- Shields the hydraulic motor at the front of a demolition grapple from falling and swinging concrete.
- Datum: the motor's axis, and the floor plate that it stands on.
- Motor: 104 mm square, 185 mm high.
- Floor plate: reaches 107 mm to each side and 81 mm forward.
- Behind: the head's wall, 99 mm from the axis. From 210 mm above the floor a plate stands 5 mm out of it. Two mounting blocks on it have their outer faces 92 mm to each side of the middle; the guard is joined to these.
- Above: a 6 mm lid, joined to the guard. Its underside is 197 mm above the floor at the front and rises at 14 degrees from about 19 mm ahead of the axis. A heavy plate hangs 240 mm above the floor, from 14 mm behind the axis.
- The guard must come off forward with its blocks.
- 300 a year.

Three sides need cover and the fourth is the head's wall, so the guard is one strip of 6 mm S355 bent to a U. Two bends replace two corner welds at the places that get hit, and the inner radius of 20 mm leaves no sharp corner to catch rubble.

The U is 196 mm wide outside, which puts the inside of its legs at 92 mm, flat against the mounting blocks. The front stands 69 mm ahead of the motor's axis, 12 mm inside the floor plate's edge. That leaves 11 mm between the sheet and the motor for dents.

The legs stop 6 mm short of the wall and 1 mm short of the plate at its top, so only the blocks bear on the wall and the guard seats without fitting. The top edge is cut to the lid: 197 mm high in front and 225 mm at the back, where lid and guard together still stay under the plate at 240 mm.

CAD program (FreeCAD, mm):

```python
"""Motor guard.

The origin is the middle of the front's outer face, at the floor plate; y is up and z runs back toward the wall.
HOOD_Y and HOOD_BACK are measured from the axis that the head turns about, 339 mm behind the motor's.
"""

import math
import FreeCAD as App
import Part
from FreeCAD import Vector


def tan(angle):
    return math.tan(math.radians(angle))


HOOD_X, HOOD_Y, HOOD_BACK, HOOD_T, HOOD_R, HOOD_H = 98, -408, -246, 6, 20, 197
LID_LEVEL, LID_RISE, LID_INSET, LID_R = 45, 14, 2, 15


def folded(t, r, flat, depth):
    """Section of a sheet on the XZ plane: flat along x, then a leg at each end, bent upward with inner radius r."""
    edges = []
    z = r + t
    for radius, other, way in ((r + t, r, 1), (r, r + t, -1)):
        k = radius * math.sqrt(0.5)
        x = flat + radius
        a = Vector(-way * x, 0, depth)
        b = Vector(-way * x, 0, z)
        c = Vector(-way * flat, 0, z - radius)
        d = Vector(way * flat, 0, z - radius)
        e = Vector(way * x, 0, z)
        f = Vector(way * x, 0, depth)
        edges += [
            Part.LineSegment(a, b).toShape(),
            Part.Arc(b, Vector(-way * (flat + k), 0, z - k), c).toShape(),
            Part.LineSegment(c, d).toShape(),
            Part.Arc(d, Vector(way * (flat + k), 0, z - k), e).toShape(),
            Part.LineSegment(e, f).toShape(),
            Part.LineSegment(f, Vector(way * (flat + other), 0, depth)).toShape(),
        ]
    return Part.Face(Part.Wire(edges))


HOOD_FLAT, HOOD_DEPTH = HOOD_X - HOOD_R - HOOD_T, HOOD_BACK - HOOD_Y
LID_BEND = LID_LEVEL + LID_INSET + (LID_R + HOOD_T) * tan(LID_RISE / 2)
HOOD_REAR_H = HOOD_H + (HOOD_DEPTH - LID_BEND) * tan(LID_RISE)

guard = folded(HOOD_T, HOOD_R, HOOD_FLAT, HOOD_DEPTH).extrude(Vector(0, HOOD_REAR_H, 0))

corners = [(HOOD_H, 0), (HOOD_REAR_H, 0), (HOOD_REAR_H, HOOD_DEPTH), (HOOD_H, LID_BEND), (HOOD_H, 0)]
above = Part.Face(Part.makePolygon([Vector(-HOOD_X, y, z) for y, z in corners]))
guard = guard.cut(above.extrude(Vector(2 * HOOD_X, 0, 0)))

result = guard
Part.show(result)
```
